- Sits between a swinging scissor spring and the head of the pivot screw. The scissors turn 177.5° each way and must not loosen or tighten that screw.
- Datum: the spring's outer face, z outward.
- The pivot barrel is 4.97 mm in diameter with a flat 2.1 mm from its axis, and doesn't turn. It ends at z 1.08.
- The screw's head, 13.8 mm across, bears on the washer and sets the side play, so it must never bottom on the barrel.
- The spring is hardened stainless and its eye reaches at least 6 mm from the axis all round. A 2.6 mm hole, centred 4.9 mm from the axis, pierces the eye.
- Side play in this layer: 0.03 mm.
- Little oil, some lint and sweat.
- Quantity: 60,000 a year.

To shield the screw, the washer must be unable to turn, so its hole is D-shaped: 5.1 mm, with the flat at 2.15 mm, a 0.05 mm clearance on the barrel's flat.

The barrel's end fixes the thickness. A washer of 1 mm would let the screw's head land on the barrel before the play was taken up. At 1.5 mm, about 1.05 mm stays engaged on the flat and 0.45 mm stands beyond the barrel for adjustment.

Phosphor bronze runs against the hard stainless spring without galling when oil is scarce. The outside is 10 mm, which leaves a ring about 2.4 mm wide to bear on the eye, narrowing to about 1 mm where it passes the eye's 2.6 mm hole. A compound die cuts hole and rim in one stroke, so they stay concentric, and tumbling takes off the burr.

The model, in CadQuery:

```python
"""Cap washer. Keyed, so that the scissors can't turn the cap screw."""

import math

import cadquery as cq

PLAY = 0.05
BORE = 5
BARREL_FLAT = 2.1
KEYED_WASHER_D = 10
CAP_WASHER_T = 1.5


def keyed(diameter, flat):
    """A round with a flat toward +y."""
    radius = diameter / 2
    x = math.sqrt(radius**2 - flat**2)
    return (
        cq.Workplane("XY")
        .moveTo(-x, flat)
        .threePointArc((0, -radius), (x, flat))
        .close()
    )


def key_hole():
    return keyed(BORE + 0.1, BARREL_FLAT + PLAY)


thickness = CAP_WASHER_T

result = (
    cq.Workplane("XY")
    .circle(KEYED_WASHER_D / 2)
    .extrude(thickness)
    .cut(key_hole().extrude(thickness))
)
```
